On top of a desk lamp's arm sits the fixed half of the joint that aims the light, 4,000 a year. Taking the upper pivot as datum, the 12.7 mm arm tube, with 20 threads per inch, ends 18.5 mm below it on an axis 7 mm behind the plane where the halves meet, a 16.5 mm lock ring bears upward at 28 mm below, and the pivot must end up parallel to another at the tube's foot. The moving half is a disc of 13 mm radius with a 17 mm round neck in line with the tube's axis, and must swing at least 115° either way from straight up; between the halves lies a 23 × 18 × 1.5 mm friction washer, and a 6 mm bolt presses with 160 N through a 14.5 mm washer that seats 5 mm in front of the plane. The joint slips at 0.67 N m.

Swing decides the shape. The neck begins 18 mm below the pivot, well beyond the other half's 13 mm disc. The two necks then meet only when they are 48.5° apart, which gives about 131° either way.

The neck is 16 mm across, close to the lock ring's 16.5 mm, and leaves 1.65 mm of metal outside the thread. It is tapped right through to the shoulder. With no floor to stop the tube, the knuckle can be turned to whatever angle makes the pivots parallel, and then locked.

The head reaches 8.5 mm from the joint's plane. A 23.5 mm pocket seats the friction washer, and a 15 mm spot face holds the spring washer, with a 4.25 mm web between them. The front face sweeps down into the neck.

It is gravity die cast in brass CC754S with 3° of draft, then faced, drilled and tapped. The rubbing seats stay bare, and brass does not rust there.

The part in FreeCAD (millimetres):

```python
"""Arm knuckle. The pivot is the z axis, which points to the front; the halves meet at z = 0, and x points down the arm."""

import math
import FreeCAD as App
import Part
from FreeCAD import Vector

ARM_D = 12.7
ARM_CORE = 11.5
TOP_SPLIT = 7
GAP = 0.5
DRAFT = 3
LOW_T = 8.5
TOP_R = 13
CHEEK_T, CHEEK_EDGE, CHEEK_D, CHEEK_L, CHEEK_SHOULDER, CHEEK_TAIL, CHEEK_SWEEP = 8.5, 2.5, 16, 28, 18, (18, 25), (12, 7)  # the arm's half
CHEEK_TAP = 13
CHEEK_DRILL = 15
TOP_FRICTION_D = 23
FRICTION_T = 1.5
FRICTION_PLAY = 0.5
PIVOT_HOLE = 6.1
SPOT_D, KEYED_SEAT = 15, 5  # bare spot face for the keyed washer, from where the halves meet
SEAT_Z = FRICTION_T / 2
SLOPE = math.tan(math.radians(DRAFT))


def teardrop(z, r, flank, length, corner=6):
    a = math.radians(flank)
    touch = (r * math.sin(a), r * math.cos(a))
    tip = touch[1] - (length - touch[0]) * math.tan(a)
    half_turn = (math.pi / 2 - a) / 2
    setback = corner * math.tan(half_turn)
    side = (length - setback * math.cos(a), tip + setback * math.sin(a))
    end = tip - setback
    middle = (
        length - corner * (1 - math.cos(half_turn)),
        end + corner * math.sin(half_turn),
    )

    touch_low, touch_high = Vector(touch[0], -touch[1], z), Vector(touch[0], touch[1], z)
    side_low, side_high = Vector(side[0], -side[1], z), Vector(side[0], side[1], z)
    end_low, end_high = Vector(length, -end, z), Vector(length, end, z)
    outline = [
        Part.Arc(touch_high, Vector(-r, 0, z), touch_low),
        Part.LineSegment(touch_low, side_low),
        Part.Arc(side_low, Vector(middle[0], -middle[1], z), end_low),
        Part.LineSegment(end_low, end_high),
        Part.Arc(end_high, Vector(middle[0], middle[1], z), side_high),
        Part.LineSegment(side_high, touch_high),
    ]
    return Part.Wire([curve.toShape() for curve in outline])


def cheek_casting():
    """A head on its neck, cut back to the shoulder where the other half turns."""
    flank, length = CHEEK_TAIL
    corner = 6
    inset = (CHEEK_T + TOP_SPLIT) * SLOPE
    parting = teardrop(-TOP_SPLIT, TOP_R, flank, length, corner)
    top = teardrop(CHEEK_T, TOP_R - inset, flank, length - inset, corner - inset)
    head = Part.makeLoft([parting, top], True, True)

    # a front half's face sweeps down into its neck
    start, drop = CHEEK_SWEEP
    run = length - start
    sweep_r = (run**2 + drop**2) / (2 * drop)
    half_angle = math.atan2(drop, run)
    middle = Vector(
        start + sweep_r * math.sin(half_angle),
        -TOP_R,
        CHEEK_T - sweep_r * (1 - math.cos(half_angle)),
    )
    sweep_start = Vector(start, -TOP_R, CHEEK_T)
    sweep_end = Vector(length, -TOP_R, CHEEK_T - drop)
    above = Vector(length, -TOP_R, CHEEK_T)
    sweep_outline = Part.Wire([
        Part.Arc(sweep_start, middle, sweep_end).toShape(),
        Part.LineSegment(sweep_end, above).toShape(),
        Part.LineSegment(above, sweep_start).toShape(),
    ])
    sweep_down = Part.Face(sweep_outline).extrude(Vector(0, 2 * TOP_R, 0))
    head = head.cut(sweep_down)
    rim = [
        e for e in head.Edges
        if e.BoundBox.ZMin > 1 - TOP_SPLIT and abs(e.CenterOfMass.x - start) > 0.01
    ]
    head = head.makeFillet(CHEEK_EDGE, rim)

    neck = Part.makeCylinder(CHEEK_D / 2, CHEEK_L - 5, Vector(5, 0, -TOP_SPLIT), Vector(1, 0, 0))
    other_half = Part.Face(Part.makePolygon([
        Vector(-2 * TOP_R, -2 * TOP_R, GAP / 2),
        Vector(-2 * TOP_R, -2 * TOP_R, -20),
        Vector(CHEEK_SHOULDER + 20 * SLOPE, -2 * TOP_R, -20),
        Vector(CHEEK_SHOULDER, -2 * TOP_R, GAP / 2),
        Vector(-2 * TOP_R, -2 * TOP_R, GAP / 2),
    ])).extrude(Vector(0, 4 * TOP_R, 0))
    return head.fuse(neck).cut(other_half)


washer_seat = Part.makeCylinder((TOP_FRICTION_D + FRICTION_PLAY) / 2, SEAT_Z)
pivot = Part.makeCylinder(PIVOT_HOLE / 2, LOW_T)
spot = Part.makeCylinder(SPOT_D / 2, LOW_T, Vector(0, 0, KEYED_SEAT))

mouth = Vector(CHEEK_L, 0, -TOP_SPLIT)
thread = Part.makeCylinder(ARM_D / 2, CHEEK_TAP, mouth, Vector(-1, 0, 0))
core = Part.makeCylinder(ARM_CORE / 2, CHEEK_DRILL, mouth, Vector(-1, 0, 0))

result = cheek_casting().cut(washer_seat).cut(pivot).cut(spot).cut(thread).cut(core).removeSplitter()
Part.show(result)
```
